Between a serving robot's chest and head stands a metal post with a cable in front of it. This cover hides both, and must lift off together with the head's bracket. Datum: floor under the drive axle's middle; y back, z up.

- Head bracket: flat underside at z = 1337.4, with 4.5 mm holes at x = ±14, y = 52.
- Post: 40 mm across, 20 mm deep, centred on y = 20.
- Head shell: round opening, 105 mm across, centred on y = 30. Its lower edge lies at z = 1280 in front, 1291 at the sides and 1308 at the back.
- Chest and back, down to which the cover reaches, as z/half-width/front/back: 1190/162/−78/125 1220/144/−40/126 1255/115/12/121 1276/78/52/113 1285/30/76/104
- No load but its own weight. Wiped daily.
- Wanted: 1,000 a year.

Nothing rests on this cover, so a 2.5 mm wall of moulded ABS is plenty. What matters is that it comes off upward with the bracket. It therefore hangs from its own lid, by two screws into bosses under the bracket, and nothing holds it to the chest.

The shape narrows all the way up: about 114 × 120 mm over the collar's lower rim, 104 × 102 mm at the head's opening, 98 × 94 mm at the lid. The tool can then open straight up without slides. A 1.2 mm step marks the change from collar to neck.

The lower rim follows the chest with a gap of 0.45 mm, so it neither rubs nor carries load. The lid's opening is 44 × 39 mm. That leaves 2 mm on each side of the post, and 17.5 mm in front of it for the cable.

The model, in CadQuery:

```python
"""Neck."""

import math
import cadquery as cq

SIDES = (1, -1)  # left, right
SHEET = 3.04
PLATE = 4.76
THICK = 6.35
WALL = 3.0
DRAFT = 1.5
SEAM, GLUE = 0.3, 0.15
BOSS_D = 8.4
PILOT_D = 3.3
PAN_Z = 17
TORSO = tuple((z, -w, w, *rest) for z, w, *rest in (
    (838, 78, -100, 45, -80, 2.4, 2.4), (850, 88, -122, 46, -87, 2.4, 2.4), (866, 99, -149, 46, -95, 2.6, 2.4),
    (892, 109, -163, 46, -101, 2.9, 2.3), (930, 116, -166, 48, -103, 3.2, 2.3), (975, 118, -157, 60, -101, 3.4, 2.4),
    (1035, 127, -139, 83, -88, 3.3, 2.4), (1080, 145, -125, 98, -64, 3.1, 2.3), (1120, 164, -113, 110, -36, 2.9, 2.1),
    (1160, 171, -98, 120, -2, 2.8, 2.0), (1190, 162, -78, 125, 27, 2.8, 2.1), (1220, 144, -40, 126, 52, 2.8, 2.3),
    (1255, 115, 12, 121, 74, 2.8, 2.4), (1276, 78, 52, 113, 85, 2.6, 2.4), (1285, 30, 76, 104, 90, 2.4, 2.4)))
NECK = ((1205, 24, 71, 67, 0), (1278, 32, 52, 51, 10))  # height, y, half width, half depth, slope
COLLAR_STEP = 1.2  # the seam between the flared collar and the neck
NECK_WALL, NECK_LID, NECK_OPENING, NECK_SCREWS_Y = 2.5, (30, 49, 47), (44, 39, 12), 52  # the lid lies inside the head
LOWER_POST = 125.41
UPPER_POST = 75
LOWER_MAST = 605
UPPER_MAST = 242
NECK_POST = 200
BEAM = 40
FLOOR_Z = PAN_Z + WALL
FLOOR_TOP = FLOOR_Z + THICK
MIDDLE_Z = FLOOR_TOP + LOWER_POST
MIDDLE_TOP = MIDDLE_Z + SHEET
DECK_Z = MIDDLE_TOP + UPPER_POST
DECK_TOP = DECK_Z + THICK
WAIST_Z = DECK_TOP + LOWER_MAST
WAIST_TOP = WAIST_Z + PLATE
YOKE_Z = WAIST_TOP + UPPER_MAST
YOKE_TOP = YOKE_Z + PLATE
FOOT_Z = YOKE_TOP + BEAM
POST_TOP = FOOT_Z + PLATE + NECK_POST

NECK_SCREWS = [(side * 14, NECK_SCREWS_Y) for side in SIDES]


def pairwise(items):
    return list(zip(items, items[1:]))


def running(steps):
    """The running total of the steps, from 0."""
    run = [0]
    for step in steps:
        run.append(run[-1] + step)
    return run


def bisect(keys, key):
    return sum(k <= key for k in keys)


def between(keys, values, key):
    k = min(max(bisect(keys, key), 1), len(keys) - 1)
    return values[k - 1] + (values[k] - values[k - 1]) * (key - keys[k - 1]) / (keys[k] - keys[k - 1])


def section(z, x0, x1, front, back, mid, n_front, n_back, draft=0.0):
    """The outline at height z: two superellipses that meet at y = mid and lean in from there by the draft."""
    x, half, edges = (x0 + x1) / 2, (x1 - x0) / 2, []
    for deep, power in ((front - mid, n_front), (back - mid, n_back)):
        lean = min(math.tan(math.radians(draft)) * abs(deep), 0.6 * half)
        turns = [k * math.pi / 200 for k in range(201)]
        rise = [math.sin(t) ** (2 / power) if 0 < k < 200 else 0 for k, t in enumerate(turns)]
        fine = [complex(x + (half - lean * r) * math.copysign(abs(math.cos(t)) ** (2 / power), math.cos(t)), mid + deep * r)
                for t, r in zip(turns, rise)]
        run = running(abs(b - a) for a, b in pairwise(fine))
        points = [between(run, fine, run[-1] * k / 14) for k in range(15)]
        ways = [cq.Vector(-lean, way * deep, 0).normalized() * (run[-1] / 14) for way in SIDES]
        edges.append(cq.Edge.makeSpline(
            [cq.Vector(p.real, p.imag, z) for p in points], tangents=ways, parameters=list(range(15)), scale=False))
    return cq.Wire.assembleEdges(edges)


def faired(rows):
    """Many rows at even steps, on curves that pass through the given ones and never overshoot them."""
    steps = [math.hypot(b[0] - a[0], max(abs(v - u) for u, v in zip(a[1:5], b[1:5]))) for a, b in pairwise(rows)]
    rates = [[(v - u) / h for u, v in zip(a, b)] for (a, b), h in zip(pairwise(rows), steps)]
    slopes = [rates[0], *([2 * p * q / (p + q) if p * q > 0 else 0 for p, q in zip(a, b)] for a, b in pairwise(rates)), rates[-1]]
    run, out = running(steps), []
    for s in (run[-1] * i / 400 for i in range(400)):
        k = bisect(run, s) - 1
        t, h = (s - run[k]) / steps[k], steps[k]
        out.append([(1 + 2 * t) * (1 - t) ** 2 * a + t * (1 - t) ** 2 * h * p + t * t * (3 - 2 * t) * b + t * t * (t - 1) * h * q
                    for a, b, p, q in zip(rows[k], rows[k + 1], slopes[k], slopes[k + 1])])
    return [*out, rows[-1]]


def profile(rows, column, shift):
    line = [complex(r[0], r[column]) for r in rows]
    moved = [(a + b) / 2 + 1j * shift * (b - a) / abs(b - a) for a, b in pairwise(line)]
    return [p.real for p in moved], [p.imag for p in moved]


def body(rows, depth=0.0):
    """The solid that lies so deep under the skin. Moulded skins get draft."""
    first, last = rows[0][0], rows[-1][0]
    fine = faired(rows)
    profiles = [profile(fine, i, shift) for i, shift in enumerate((depth, -depth, depth, -depth, 0, 0, 0), 1)]
    heights = [r[0] for r in fine]
    picked = [between(range(len(heights)), heights, (len(heights) - 1) * k / 29) for k in range(30)]
    levels = [between((first, last), (first + depth, last - depth), z) for z in picked]
    return cq.Workplane(obj=cq.Solid.makeLoft(
        [section(z, *(between(*p, z) for p in profiles), DRAFT) for z in levels]))


def rod(d, start, length, draft):
    return cq.Solid.makeCone(d / 2, d / 2 + length * math.tan(math.radians(draft)), length, cq.Vector(*start))


def neck_body(inset=0.0):
    rows = (*NECK, (POST_TOP - inset, *NECK_LID, 0))
    if not inset:
        z, y, w, d, slope = NECK[1]
        rows = (rows[0], (z - COLLAR_STEP / 4, y, w + COLLAR_STEP, d + COLLAR_STEP, slope), *rows[1:])
    wires = []
    for z, y, w, d, slope in rows:
        tilt = math.radians(slope)
        normal = cq.Vector(0, -math.sin(tilt), math.cos(tilt))
        wires.append(cq.Wire.makeEllipse(w - inset, d - inset, cq.Vector(0, y, z), normal, cq.Vector(1, 0, 0)))
    return cq.Workplane(obj=cq.Solid.makeLoft(wires, True))


def neck():
    """It hangs by its lid from the head bracket, and lifts off with it."""
    width, length, middle = NECK_OPENING
    opening = (
        cq.Workplane("XY", origin=(0, middle, POST_TOP - 5))
        .rect(width, length)
        .extrude(10)
        .edges("|Z")
        .fillet(3)
    )
    room = neck_body(NECK_WALL)
    for x, y in NECK_SCREWS:
        room = room.cut(rod(BOSS_D, (x, y, POST_TOP - 12), 11, 0.6))
    part = neck_body().cut(body(TORSO, -SEAM - GLUE)).cut(room).cut(opening)
    for x, y in NECK_SCREWS:
        part = part.cut(rod(PILOT_D - 0.2, (x, y, POST_TOP - 12), 14, 0.6))
    return part


result = neck()
```
